- Sprung bolt that leaves the right end of a screen's lid and locks lid and drawer to a rack ear.
- Datum: x outwards along the bolt from the ear's inner face.
- Ear: 1.9 thick, 7 mm hole. In front of it a 30 degree ramp pushes the bolt back when the drawer closes. Beyond the ear, free to x 8.
- Lid's side wall: x -3.7 to -2.5, 5.3 mm hole.
- Guide legs: x -63 to -61.5, 5.3 mm hole; x -17.5 to -16, 6.2 mm hole.
- A finger release grips the bolt with a 3.5 mm thick fork centred at x -26.2 and draws it back 4.6 mm.
- The spring, 5.6 inside, stands between the inner leg and the fork and pushes outwards with 4 to 6 N.
- Something must stop the bolt at the inner leg.
- Worst load: 100 N sideways at the ear.
- 3,000 a year.

Bright stainless bar of 5 mm already fits the guide holes, so the pin keeps the bar's surface and only its details are turned. It is 70 mm long.

At rest the tip stands 3 mm past the ear's face, 1.8 mm of it at full diameter. Drawn back 4.6 mm, it clears the ear by 1.6 mm and still sits in the lid's wall. The nose is a flat dome 1.2 mm high, which rides up the ramp without a sharp edge.

The fork sits in a neck 3.6 mm long and 3.2 mm across. That is the weakest section in bending. With 100 N acting 4 mm outside the lid's wall, about 260 N mm reaches the neck, and 260 / 3.2 mm³ gives about 80 MPa.

Near the inner end, a groove 4 mm across takes a standard retaining clip, which stops against the guide's leg. The end is chamfered for threading through the holes.

The model, in CadQuery:

```python
"""Latch pin. Its domed nose, at z = 0, rides up the ear's ramp.

z runs outwards along the pin, and z = 0 is the brief's x 3 with the pin at rest.
PIN_TIP and the names ending in _X count from the chassis's middle, with the ear's inner face at 214.
"""

import math

import cadquery as cq

PIN_D = 5
PIN_TIP = 217
PIN_L = 70
NOSE = 1.2  # a flat dome, which the ear's ramp pushes back
NECK_X, NECK_D, NECK_L = 186, 3.2, 3.6
GUIDE_X = (151, 198)
CLIP_D, T_CLIP, CLIP_GROOVE = 4, 0.7, 0.8  # DIN 6799
PIN_CLIP_X = GUIDE_X[0] - T_CLIP  # the clip stops the pin on its guide

r, neck = PIN_D / 2, NECK_X - PIN_TIP
clip = PIN_CLIP_X - PIN_TIP
dome_r = (r**2 + NOSE**2) / (2 * NOSE)
half_angle = math.atan2(NOSE, r)
dome_mid = (dome_r * math.sin(half_angle), dome_r * (math.cos(half_angle) - 1))

result = (
    cq.Workplane("XZ")
    .moveTo(0, 0)
    .threePointArc(dome_mid, (r, -NOSE))
    .lineTo(r, neck + NECK_L)
    .lineTo(NECK_D / 2, neck + NECK_L)
    .lineTo(NECK_D / 2, neck)
    .lineTo(r, neck)
    .lineTo(r, clip + CLIP_GROOVE)
    .lineTo(CLIP_D / 2, clip + CLIP_GROOVE)
    .lineTo(CLIP_D / 2, clip)
    .lineTo(r, clip)
    .lineTo(r, 0.4 - PIN_L)
    .lineTo(r - 0.4, -PIN_L)
    .lineTo(0, -PIN_L)
    .close()
    .revolve(360, (0, 0, 0), (0, 1, 0))
)
```
